Under a vehicle's hood, five circuit breakers must face upward below a hatch, between a battery and a hand lever. This part carries them.

Datum: the centre line of the 35 mm mounting rail, which runs along the vehicle, and the rail's middle.

- Rail seat: 194.5 mm above the steel deck
- Rail screws: M4 at 58 mm either side of the middle
- Terminal shroud over the breakers: M4 at (-65, -27) and (65, 27) mm
- Deck: tapped M6 holes 40 mm either side of the middle, offset 22 mm towards the battery
- Room: 55 mm on each side of the centre line
- Cables run lengthwise underneath
- Load: 0.7 kg of breakers and a 50 N push by hand
- 300 a year; no access from below

Everything must be fastened from above or from the open side, and cables need the space below. So the shelf stands on one wall only, on the battery's side. Seat, wall and foot are one strip of 3.04 mm S235, laser-cut and folded twice, then zinc plated.

The seat is 86 mm deep, from 48 mm on the battery's side to 38 mm on the lever's, within the 55 allowed. It is 146 mm long, which leaves 8 mm beyond the shroud's screws.

The foot turns in under the seat, 40 mm deep, so it takes no room beside the battery. A spanner reaches its two M6 bolts from the open side.

Nuts under the seat would need a second spanner among the cables, so the four M4 holes are tapped in the sheet, with about four threads each. A 50 N push acts 47 mm from the wall: 2.3 Nm / 225 mm³ = 10 MPa.

CAD program (CadQuery, mm):

```python
"""Breaker shelf. Holds the breakers face up under the hatch.

x runs along the rail from its middle, and z points up. The rail's centre line is at y = -48, with the battery
towards -y. The rail's seat is at z = 500, and the deck's top at z = 305.53.
"""

import cadquery as cq

T3 = 3.04
T10 = 9.53
BEND_R = {T3: 4}
CLEAR = {6: 6.6}  # clearance holes
POCKET_H = 60
BELLY = 236
DECK_Z = BELLY + POCKET_H
DECK = DECK_Z + T10
SHELF = (-402, -48, 500)
SHELF_L = 146
SHELF_Y = (-96, -10)
SHELF_SCREWS = (-58, 58)
SHELF_FEET = [(-40, -70), (40, -70)]
SHROUD_SCREWS = [(-65, -27), (65, 27)]

(_, middle, top), (back, edge) = SHELF, SHELF_Y

profile = [
    (edge, top),
    (back, top),
    (back, DECK),
    (back + 40, DECK),
    (back + 40, DECK + T3),
    (back + T3, DECK + T3),
    (back + T3, top - T3),
    (edge, top - T3),
]
top_screws = [(x, middle) for x in SHELF_SCREWS] + [(x, y + middle) for x, y in SHROUD_SCREWS]

shelf = (
    cq.Workplane("YZ")
    .polyline(profile)
    .close()
    .extrude(SHELF_L / 2, both=True)
    # the bends, inside and outside
    .edges("|X and >>Y[1]")
    .fillet(BEND_R[T3])
    .edges("|X and <Y")
    .fillet(BEND_R[T3] + T3)
)

feet = cq.Workplane("XY").pushPoints(SHELF_FEET).circle(CLEAR[6] / 2).extrude(DECK + 10)
screws = cq.Workplane("XY", origin=(0, 0, top - 10)).pushPoints(top_screws).circle(4 / 2).extrude(10)

result = shelf.cut(feet).cut(screws)
```
